To reload a caulking gun, the user pulls its 7 mm steel rod back with two or three fingers against about 36 N. This part is the handle on the rod's knurled tail, of which 12 mm is available to hold it. It is also the end stop: when the cartridge is empty, its front face runs against the housing's flat tail wall, round a 7.3 mm hole, with up to 1.65 kN. The front face has to lie level with the end of those 12 mm. Gloves may be wet or smeared with sealant. The gun sells 100,000 a year.

Moulding the knob straight over the knurl saves a fastener and a joint that could work loose. In PA6-GF30 the stop load shears 1,650 / (π × 7 × 12) = 6 MPa along the rod.

The outside is a trumpet 15 mm high. It flares from a 12.6 mm front end to a 39 mm rim, which gives gloved fingers an edge to pull on. The narrow front face surrounds the 7.3 mm hole and takes the stop load at about 30 MPa. All outer edges are rounded by 0.8 mm.

A solid knob of this size would sink and cool slowly, so the back is cored out, leaving a boss of 10.4 mm round the rod and six ribs of 1.5 mm that carry the rim. The last 3 mm behind the rod are closed, so no steel end shows.

The model, in FreeCAD:

```python
"""Knob."""

import math

import FreeCAD as App
import Part
from FreeCAD import Vector

DRAFT, TURNED_DRAFT = 0.6, 3  # on the ribs' sides, and on the rim's
ROD_D, ROD_TAIL_Z, KNOB_R, KNOB_TOP_R, KNOB_H, KNOB_RIM = 7, 3, 19.5, 6.3, 15, 3.2
KNOB_WAIST, KNOB_ROUND = (11, 7.4), 0.8
KNOB_CORE, KNOB_BOSS_R, KNOB_RIB, KNOB_RIBS = [(6.3, 8.5), (10, 5), (17, 1.8)], 5.2, 1.5, 6
TURNED_SLOPE = math.tan(math.radians(TURNED_DRAFT))
Z_AXIS = Vector(0, 0, 1)


def turned(arc, corners):
    """A solid turned about Z: an arc through three (r, z) points, closed by way of the corners."""
    start, middle, end = [Vector(r, 0, z) for r, z in arc]
    lines = Part.makePolygon([end] + [Vector(r, 0, z) for r, z in corners] + [start])
    profile = Part.Wire([Part.Arc(start, middle, end).toShape()] + lines.Edges)
    return Part.Face(profile).revolve(Vector(0, 0, 0), Z_AXIS, 360)


def knob_room():
    """The ribbed coring in the knob's back."""
    x = KNOB_BOSS_R - 1
    foot = KNOB_RIB / 2
    head = foot + KNOB_H * math.tan(math.radians(DRAFT))
    section = Part.makePolygon([
        Vector(x, -foot, 0),
        Vector(x, foot, 0),
        Vector(x, head, KNOB_H),
        Vector(x, -head, KNOB_H),
        Vector(x, -foot, 0),
    ])
    rib = Part.Face(section).extrude(Vector(KNOB_R, 0, 0))
    ribs = [rib.rotated(Vector(0, 0, 0), Z_AXIS, i * 360 / KNOB_RIBS) for i in range(KNOB_RIBS)]
    room = turned(
        KNOB_CORE,
        [
            (KNOB_CORE[2][0] + 0.1, 0),
            (KNOB_BOSS_R - 0.2, 0),
            (KNOB_BOSS_R, KNOB_CORE[0][1]),
        ],
    )
    return room.cut(ribs)


knob = turned(
    [(KNOB_TOP_R, KNOB_H), KNOB_WAIST, (KNOB_R - KNOB_RIM * TURNED_SLOPE, KNOB_RIM)],
    [(KNOB_R, 0), (0, 0), (0, KNOB_H)],
)
rims = [e for e in knob.Edges if len(e.Vertexes) == 1]  # the full circles
knob = knob.makeFillet(KNOB_ROUND, rims).cut(knob_room())
rod = Part.makeCylinder(ROD_D / 2, KNOB_H, Vector(0, 0, ROD_TAIL_Z))
knob = knob.cut(rod)  # moulded over the rod's knurl

result = knob
Part.show(result)
```
